- A bar that holds two battery packs down in a mower carrier, taken off by hand to change them.
- Datum: the top centre of a 20 mm post between the packs, with an M8 thread. The part lies on it.
- Pack tops: 8.5 mm below the datum, from 61.5 mm outward on both sides. Their handle recesses begin at 125 mm and must stay free.
- Rubber pads, 25 x 25 x 10 mm, stick under the part at ±95 mm.
- A star knob with an M8 stud tightens it. The knob's hub is 16 mm across; its 40 mm grip begins 22 mm above the face that the hub bears on.
- Load: each 12 kg pack thrown up with 3 g, so 353 N at its middle, 160 mm from the post. The pad presses nearer the post than that, so the pack tips about the inner end of its flat underside, at 69.5 mm: 353 × 90.5 / 25.5 = 1,250 N at each pad.
- Damp, often handled.
- 300 a year.

This is a beam held in its middle and pushed up near both ends: 1,250 N × 95 mm = 119 N m at the post, just where the stud's hole weakens it.

- **Section:** a flat 4 mm strip, 48 mm wide with a 9 mm hole, would see 119,000 / 104 = 1,144 MPa and yield. With both long edges bent up to 22 mm the same strip has about 860 mm³, and the stress falls to 138 MPa, where S235 yields at 235.
- **Edges upward:** the underside stays flat for post and pads. The edges end 18 mm above the knob's seat, so its grip turns clear of them, and the hub fits in the 40 mm between.
- **Length:** 240 mm carries the pads fully and ends 5 mm short of the handle recesses.
- **Squeeze:** the bar bottoms on the post, so the pads are always pressed by 1.5 mm, however hard the knob is turned.

S235, laser-cut, bent and zinc-plated, since paint would chip under the knob.

Left square, the four upper corners of the bent-up edges would be sharp, on a bar that is often handled. They are rounded to 5 mm in the blank, which is deburred all round before it is bent.

The part in FreeCAD (millimetres):

```python
"""Pack clamp."""

import math
import FreeCAD as App
import Part
from FreeCAD import Vector

CLEAR = {3: 3.4, 4: 4.5, 5: 5.5, 6: 6.6, 8: 9, 10: 11, 12: 13}


def flange(s, x, width, t, length):
    """A bend, and a square wall of that flat length beyond it."""
    radius = t
    hinge = t + radius
    top = hinge + length
    inner, outer = x + radius, x + radius + t
    c = math.sqrt(0.5)

    def point(px, pz):
        return Vector(s * px, -width / 2, pz)

    profile = Part.Wire([
        Part.Arc(point(x, 0), point(x + outer * c - x * c, hinge - (radius + t) * c), point(outer, hinge)).toShape(),
        Part.makeLine(point(outer, hinge), point(outer, top)),
        Part.makeLine(point(outer, top), point(inner, top)),
        Part.makeLine(point(inner, top), point(inner, hinge)),
        Part.Arc(point(inner, hinge), point(x + radius * c, hinge - radius * c), point(x, t)).toShape(),
        Part.makeLine(point(x, t), point(x, 0)),
    ])
    return Part.Face(profile).extrude(Vector(0, width, 0))


CLAMP = (40, 240, 4)

width, length, t = CLAMP
x = width / 2 - t
wall = 14
clamp = Part.makeBox(2 * x, length, t, Vector(-x, -length / 2, 0))
clamp = clamp.multiFuse([flange(s, x, length, t, wall) for s in (-1, 1)]).removeSplitter()
clamp = clamp.cut(Part.makeCylinder(CLEAR[8] / 2, t + 2, Vector(0, 0, -1)))

top = 2 * t + wall
corners = [
    e for e in clamp.Edges
    if abs(e.CenterOfMass.z - top) < 1e-3 and abs(abs(e.CenterOfMass.y) - length / 2) < 1e-3
]
clamp = clamp.makeFillet(5, corners)  # the upper corners, for the hands; cut in the blank, which is deburred before bending

result = clamp
Part.show(result)
```
